A trolley for a tall satellite has a square base frame, and this beam closes one side of it between two corner posts. The posts are 140 mm square with 30 mm corner radii. They stand 1,340 mm apart between centres, and their tops are 360 mm above the floor, where the beam must end flush. On two sides, a castor bracket is welded to the beam's inner face between 243 and 325 mm above the floor. In a sideways jolt it brings 14 kN upward, 200 mm from one post's face and 145 mm inward of the beam's centre line. The same face takes a 60 mm block for a levelling screw, 320 mm from the other post. On the third side, stored plates rest on the beam's top with 1.4 kN. Three such beams are needed a year, for use in a dry assembly hall.

The castor load sets the beam. Between posts 1,200 mm apart it bends the beam with 14 x 0.2 x 1,000 / 1,200 = 2.3 kN m. The offset adds about 1.7 kN m of twist, which favours a closed section.

I take S235 box section, 120 x 120 x 5 mm, sawn square to 1,200 mm and welded. Bending stress is 2.3e6 / 80,900 = 28 MPa, and twist adds about 13 MPa of shear. Strength would allow a smaller tube. The depth comes from the bracket: from 360 down to 243 mm is 117 mm of face.

The cost of that width is at the ends. The post's flat is only 80 mm wide, so the beam's side walls stand over the post's rounded corners. The gap there grows from 4 to nearly 8 mm, and the welder has to fill it. All holes are left out, so the three beams are identical.

CAD program (CadQuery, mm):

```python
"""Trolley beam, drawn standing on one sawn end: its axis is z, and that end is at z = 0.
On the trolley it lies level, with its axis 300 mm above the floor."""

import cadquery as cq

POST = 140
POST_AT = 670
BEAM = 120
BEAM_WALL = 5
BEAM_R = 10
BEAM_LENGTH = 2 * POST_AT - POST
width = BEAM
height = BEAM
wall = BEAM_WALL
radius = BEAM_R
length = BEAM_LENGTH

bore = (
    cq.Workplane("XY")
    .rect(width - 2 * wall, height - 2 * wall)
    .extrude(length)
    .edges("|Z")
    .fillet(radius - wall)
)

result = (
    cq.Workplane("XY")
    .rect(width, height)
    .extrude(length)
    .edges("|Z")
    .fillet(radius)
    .cut(bore)
)
```
